An operator sets a motor's speed by turning a potentiometer, and this is what the fingers hold. The shaft is 6 mm across, with a flat 1.5 mm from its centre along the last 12 mm, which faces straight down at mid-travel, and ends 25 mm in front of the panel wall. That wall is the floor of a round recess 31.5 mm wide, 17 mm deep at the bottom and 2.7 mm at the top. The potentiometer turns 300 degrees and its own end stops are weak, so travel has to end 15 degrees before each of them, against a 2 mm steel pin that stands 3 mm out of the wall, 12.5 mm straight below the shaft. Fingers may twist with 0.3 N m; ten are made a year.

Travel must be 270 degrees, and the pin gives me the stop for the price of a groove. An arc is milled in the knob's back at 12.5 mm radius, 2.5 mm wide and deep. With the knob 1 mm off the wall, the pin reaches 2 mm into it. The arc's centre line spans 267.7 degrees, and the pin's play in the groove makes up the rest. At 0.3 N m the pin takes 0.3/0.0125 = 24 N. The twist never reaches the potentiometer's end stops, but its shaft has to hold the knob against the pin with the same 24 N. The shaft's bush ends 2 mm behind the wall's face, so the lever is 5 mm at most, and 120 N mm puts less than 6 MPa into the shaft.

A diameter of 30 mm leaves 1.25 mm of wall outside the groove, 0.45 mm at the very back where the edge is broken, and 0.75 mm of air in the recess. The knob is 27 mm long. Its blind 6 mm bore is 25 mm deep, so the shaft goes in 24 mm and the front stays closed. An M3 set screw, 20 mm from the back, lands on the flat. Aluminium bar, turned, needs no mould for ten pieces; the edges are broken by 0.8 mm for the fingers.

The part in build123d (millimetres):

```python
"""Knob. Z runs along the shaft, away from the panel; z = 0 is the knob's back, 1 mm in front of the wall, and -Y points down at mid-travel."""

import math
from build123d import *

EDGE = 0.3  # broken edge of turned pieces
PITCH = {2: 0.4, 2.5: 0.45, 3: 0.5, 4: 0.7, 5: 0.8, 6: 1, 8: 1.25}
KNOB_D = 30
KNOB_L = 27
KNOB_SWING = 135
KNOB_BORE = 25
KNOB_SCREW_AT = 20
POT_SHAFT = 6
KNOB_PIN = (2, 8, 5)
KNOB_PIN_AT = (12.5, -90)
KNOB_SLOT = (2.5, 2.5)
UP = (0, 0, 1)
CUT = Mode.SUBTRACT


def both(size, middle=0):
    return middle - size / 2, middle + size / 2


def polar(r, angle):
    return r * math.cos(math.radians(angle)), r * math.sin(math.radians(angle))


def arc_groove(r, angles, width, depth):
    """A groove about Z with round ends, in the face at z = 0."""
    with BuildSketch() as sketch:
        with BuildLine() as way:
            CenterArc((0, 0), r, angles[0], angles[1] - angles[0])
        SlotArc(way.edge(), width)
    extrude(sketch.sketch, depth, dir=UP, mode=CUT)


def point_of(d):
    """Length of a 118 degree drill point."""
    return d / 2 / math.tan(math.radians(59))


def hole(mouths, way, d, depth, blind=False, bore=None, sink=0, core=None, clear=0):
    """Holes from their mouths along a way. bore: (d, depth) of a counterbore; sink: diameter of a
    countersink; core: (d, depth) of a tap drill that runs on; clear: length freed before the mouth."""
    section = [(0, -clear)]
    if bore:
        section += [(bore[0] / 2, -clear), (bore[0] / 2, bore[1]), (d / 2, bore[1])]
    elif sink:
        section += [(sink / 2, -clear)] * bool(clear) + [(sink / 2, 0), (d / 2, (sink - d) / 2)]
    else:
        section += [(d / 2, -clear)]
    section += [(d / 2, depth)]
    if core:
        d, depth = core
        section += [(d / 2, section[-1][1]), (d / 2, depth)]
    section += [(0, depth + point_of(d) * blind)]
    tool = Solid.revolve(Face(Wire.make_polygon([(r, 0, z) for r, z in section])), 360, Axis.Z)
    add([Plane(m, z_dir=way).location * tool for m in mouths], mode=CUT)


def tapped(mouths, way, size, depth, through=False, pitch=None, clear=0):
    """Tapped holes; in a blind one the tap drill runs two pitches further."""
    pitch = pitch or PITCH[size]
    core = None if through else (round((size - pitch) * 20) / 20, depth + 2 * pitch)
    hole(mouths, way, size, depth, blind=not through, core=core, clear=clear)


def contour(profile):
    """Half section (r, z) of a turned piece. A profile is (start, outside, bore), each side a list of steps
    (d, up to z) or cones (d, d, up to z). Square corners are broken by EDGE, or by the profile's fourth size outside and its fifth in the bore."""
    def side(steps):
        z, points = profile[0], []
        for *ds, end in steps:
            points += [(ds[0] / 2, z), (ds[-1] / 2, end)]
            z = end
        return points

    outside = side(profile[1])
    ends, (edge, bore_edge, *_) = (outside[0][1], outside[-1][1]), (*profile[3:], EDGE, EDGE)
    raw = outside + side(profile[2] or [(0, ends[1])])[::-1]
    raw = [p for k, p in enumerate(raw) if math.dist(p, raw[k - 1]) > 1e-6]
    points = []
    for a, b, c in zip(raw[-1:] + raw, raw, raw[1:] + raw[:1]):
        la, lc = math.dist(a, b), math.dist(b, c)
        turn = ((b[0] - a[0]) * (c[1] - b[1]) - (b[1] - a[1]) * (c[0] - b[0])) / la / lc
        size = min(edge if b in outside else bore_edge, 0.4 * la, 0.4 * lc)
        fine_bore = b not in outside and (b[0] < 1.2 or b[0] < 3.9 and b[1] not in ends)
        if turn > 0.999 and b[0] > 0.5 and size > 0.15 and not fine_bore:
            points += [tuple(q + (p - q) * size / n for p, q in zip(far, b)) for far, n in ((a, la), (c, lc))]
        else:
            points.append(b)
    return points


def turned(profile):
    """Revolves a profile about Z."""
    with BuildSketch(Plane.XZ) as sketch:
        Polygon(*contour(profile), align=None)
    revolve(sketch.sketch, Axis.Z)


def radial(r, angle, z):
    """Mouth and way of a hole that runs toward Z."""
    return [(*polar(r, angle), z)], (*polar(-1, angle), 0)


KNOB = (0, [(KNOB_D, KNOB_L)], [(POT_SHAFT, KNOB_BORE), (0, KNOB_L)], 0.8)
KNOB_ARC = KNOB_PIN_AT[0], both(2 * KNOB_SWING - math.degrees((KNOB_SLOT[0] - KNOB_PIN[0]) / KNOB_PIN_AT[0]), KNOB_PIN_AT[1])

with BuildPart() as knob:
    turned(KNOB)
    tapped(*radial(KNOB_D / 2, -90, KNOB_SCREW_AT), 3, KNOB_D / 2, through=True)
    arc_groove(*KNOB_ARC, *KNOB_SLOT)

result = knob.part
```
